An insulator has to bring 10 kV out through the earthed cover of an oil-filled transformer. It must pass 75 kV impulse and 35 kV for a minute, in rain.

Heights are from the cover's top. The cover's hole is 74 mm. A gasket, 70 to 96 mm across, lies 4.8 mm high round it. Four claws press down at height 21, from 43 mm off the axis outward, with 2 kN each. Their ring, bore 107, must pass over the insulator's foot. Their studs end at 55.

The M12 stem has a collar, 25 mm across with flats 19 apart, pulled up from inside against a 2 mm cushion; the collar's top is at 206. Nuts are tightened on the stem, so it must not turn. A metal cap, 36 mm inside, covers the top from 227 up; its seal sits at 232. Oil fills the inside. Three per transformer, 230 mm apart: 1200 a year.

Porcelain insulates, stands weather and hot oil, and is strong when squeezed. This one is turned leather-hard, then glazed and fired.

Between the cap's edge and the studs lie 227 - 55 = 172 mm, so the impulse puts 75 / 172 = 0.44 kV/mm on the air. That should hold, but it needs the test. Two sheds, 134 mm across, keep the surface below them drier and lengthen the path along it by about 50 mm each.

The foot is 102 mm across. The claws press it from 43 mm outward and the gasket supports it out to 48, so it is squeezed more than bent.

Inside, the stem's collar sits in a pocket with flats 21 mm apart, cut before firing, which stops it from turning.

Fired sizes scatter, so the fits are loose. Even 4 % large, the foot measures 106 mm and passes the ring, and the 70 mm tail measures 72.8 and enters its hole.

CAD program (OpenSCAD, mm):

```openscad
// HV porcelain.

$fn = 180;
eps = 0.01;

HV_GASKET_FIT = 4.8;
HV_TAIL_R = 35;
HV_TAIL_Z = -50;
HV_BORE_R = 22;
HV_LEDGE = 208;
HV_FOOT_R = 51;
HV_FOOT_TOP = 21;
HV_BODY_R = 36.5;
HV_SHED_R = 67;
HV_NECK_R = 17;
HV_TOP = 232;
HV_SHED_LOW = 82;
HV_SHED_HIGH = 182;
HV_LIP = 3.5;
HV_CAP_Z = 227;
HV_RECESS_R = 13.5;
HV_RECESS_FLATS = 21;
HV_RECESS_H = 12;

body = HV_BODY_R;
lip = HV_SHED_R - HV_LIP;
low = HV_SHED_LOW;
high = HV_SHED_HIGH;

function unit(v) = v / norm(v);

// Points of the shorter arc about c from a to b; first = 1 leaves out a
function arc(c, a, b, first = 0) =
    let (u = a - c, v = b - c,
         start = atan2(u.y, u.x),
         sweep = atan2(cross(u, v), u * v),
         n = max(4, ceil(abs(sweep) * $fn / 360)))
    [for (i = [first : n])
        i == 0 ? a : i == n ? b
        : c + norm(u) * [cos(start + sweep * i / n), sin(start + sweep * i / n)]];

// Corner p between the straight edges to a and b, rounded with radius r
function round_corner(a, p, b, r) =
    let (u = unit(a - p), v = unit(b - p), half = acos(u * v) / 2)
    arc(p + unit(u + v) * r / sin(half), p + u * r / tan(half), p + v * r / tan(half));

// Arc from a to c through b
function arc_through(a, b, c) =
    let (u = b - a, v = c - a, uu = u * u, vv = v * v)
    arc(a + [v.y * uu - u.y * vv, u.x * vv - v.x * uu] / (2 * cross(u, v)), a, c);

// Centre of the arc of radius r from a to b, to the right of the chord
function arc_centre(a, b, r) =
    let (d = b - a)
    (a + b) / 2 + unit([d.y, -d.x]) * sqrt(r * r - d * d / 4);

// Rounded edge of a shed at height z
function shed_lip(z) =
    arc_through([lip, z - HV_LIP], [HV_SHED_R, z], [lip + 1, z + HV_LIP]);

// Hollow top of the low shed, blended into the body
function low_shed_top(r = 60, blend = 10) =
    let (a = [lip + 1, low + HV_LIP],
         c = arc_centre(a, [body, low + 20], r),
         x = body + blend,
         f = [x, c.y - sqrt(pow(r - blend, 2) - pow(c.x - x, 2))],
         t = c + unit(f - c) * r)
    concat(arc(c, a, t, 1), arc(f, t, [body, f.y], 1));

// Hollow top of the high shed, up to the neck
function high_shed_top(r = 66) =
    let (a = [lip + 1, high + HV_LIP], b = [HV_NECK_R, HV_CAP_Z - 1])
    arc(arc_centre(a, b, r), a, b, 1);

module section() {
    polygon(concat(
        [[HV_NECK_R, HV_TOP], [7, HV_TOP], [7, HV_LEDGE],
         [HV_RECESS_R, HV_LEDGE], [HV_RECESS_R, HV_LEDGE - HV_RECESS_H],
         [HV_BORE_R, high - 10], [HV_BORE_R, HV_TAIL_Z]],
        round_corner([HV_BORE_R, HV_TAIL_Z], [HV_TAIL_R, HV_TAIL_Z], [HV_TAIL_R, HV_GASKET_FIT], 6),
        [[HV_TAIL_R, HV_GASKET_FIT], [HV_FOOT_R, HV_GASKET_FIT]],
        round_corner([HV_FOOT_R, HV_GASKET_FIT], [HV_FOOT_R, HV_FOOT_TOP], [body, HV_FOOT_TOP], 2),
        round_corner([HV_FOOT_R, HV_FOOT_TOP], [body, HV_FOOT_TOP], [body, low - 1], 4),
        round_corner([body, HV_FOOT_TOP], [body, low - 1], [lip, low - HV_LIP], 5),
        shed_lip(low),
        low_shed_top(),
        round_corner([body, low + 20], [body, high - 1], [lip, high - HV_LIP], 5),
        shed_lip(high),
        high_shed_top()
    ));
}

union() {
    rotate_extrude() section();

    // flats for the stem's collar
    translate([0, 0, HV_LEDGE - HV_RECESS_H])
        linear_extrude(HV_RECESS_H + eps)
            difference() {
                circle(HV_NECK_R);
                square([2 * HV_NECK_R + 2 * eps, HV_RECESS_FLATS], center = true);
            }
}
```
